Design the front wall of a mini stapler's exit slot, past which each staple (9.4 mm wide, legs 4.8 mm) is driven. Heights are from the underside of the arm that holds it. The wall presses on the paper 0.5 mm below that underside. Two steel horns carry it: their tops are at 1.3 mm, they stand 9.7 mm apart, and facing notches 1.05 mm long widen that gap to 11 mm. Above the horns the arm leaves 12.4 mm of width up to 4.3 mm, then 9.6 mm up to 14 mm. At the end of the stroke a round 5.5 mm stem, centred 0.25 mm behind the wall's rear face, comes down to 7.0 mm and may put 150 N on the part once paper has raised it 0.2 mm. The driving blade rests with its edge at 7.0 mm and must not slip out over the top. A jammed staple has to be reached from the front. Quantity: 200,000 a year.

Staples scrape along this wall and the stem lands on it, so it is blanked from 1 mm hard 301 stainless strip and only tumbled. It needs no bend and no plating.

The foot is 10.6 mm wide and stands in the horns' notches. Ears 12.2 mm wide rest on the horns and end at 4.1 mm, which leaves the 0.2 mm of lift.

A window 4 mm wide, open below and reaching up to 4.8 mm, gives access to a jam. The stem lands in a cradle 6.2 mm wide at 6.8 mm, so it touches only when paper has raised the plate. The web between window and cradle is 2 mm deep. As a simple beam it sees 150 × 4 / 8 / (1 × 2² / 6) = 113 MPa, which is low for this strip.

Either side of the cradle the plate rises to 9.5 mm, 2.5 mm above the resting blade's edge, and keeps the blade behind it.

The model, in OpenSCAD:

```openscad
// Nose plate. Front wall of the exit slot. Standing on the paper, it takes the stem in its cradle; a jammed staple is picked out through its window.

$fn = 96;

CROWN = 9.4;
FLOOR_Z = 1.3;
PLATE_T = 1;
PLATE_DROP = 0.5;
PLATE_TOP = 9.5;
PLATE_FOOT_W = 10.6;
PLATE_EAR_W = 12.2;
PLATE_EAR_H = 2.8;
PLATE_CORNER = 0.35;
WINDOW_W = 4;
WINDOW_TOP = 4.8;
CRADLE_W = 6.2;
CRADLE_Z = 6.8;

// Corners of the nose plate's right half: window, foot, ear, blade guide and cradle.
function plate_half() =
    let (ear = FLOOR_Z + PLATE_EAR_H)
    [
        [WINDOW_W / 2, WINDOW_TOP],
        [WINDOW_W / 2, -PLATE_DROP],
        [PLATE_FOOT_W / 2, -PLATE_DROP],
        [PLATE_FOOT_W / 2, FLOOR_Z],
        [PLATE_EAR_W / 2, FLOOR_Z],
        [PLATE_EAR_W / 2, ear],
        [CROWN / 2, ear],
        [CROWN / 2, PLATE_TOP],
        [CRADLE_W / 2, PLATE_TOP],
        [CRADLE_W / 2, CRADLE_Z]
    ];

// Rounds the inner and outer corners of a profile alike.
module round_corners(r) {
    offset(r = r)
        offset(r = -2 * r)
            offset(delta = r)
                children();
}

module plate() {
    half = plate_half();
    linear_extrude(height = PLATE_T)
        round_corners(PLATE_CORNER)
            polygon(concat(
                half,
                [for (i = [len(half) - 1 : -1 : 0]) [-half[i][0], half[i][1]]]
            ));
}

plate();
```
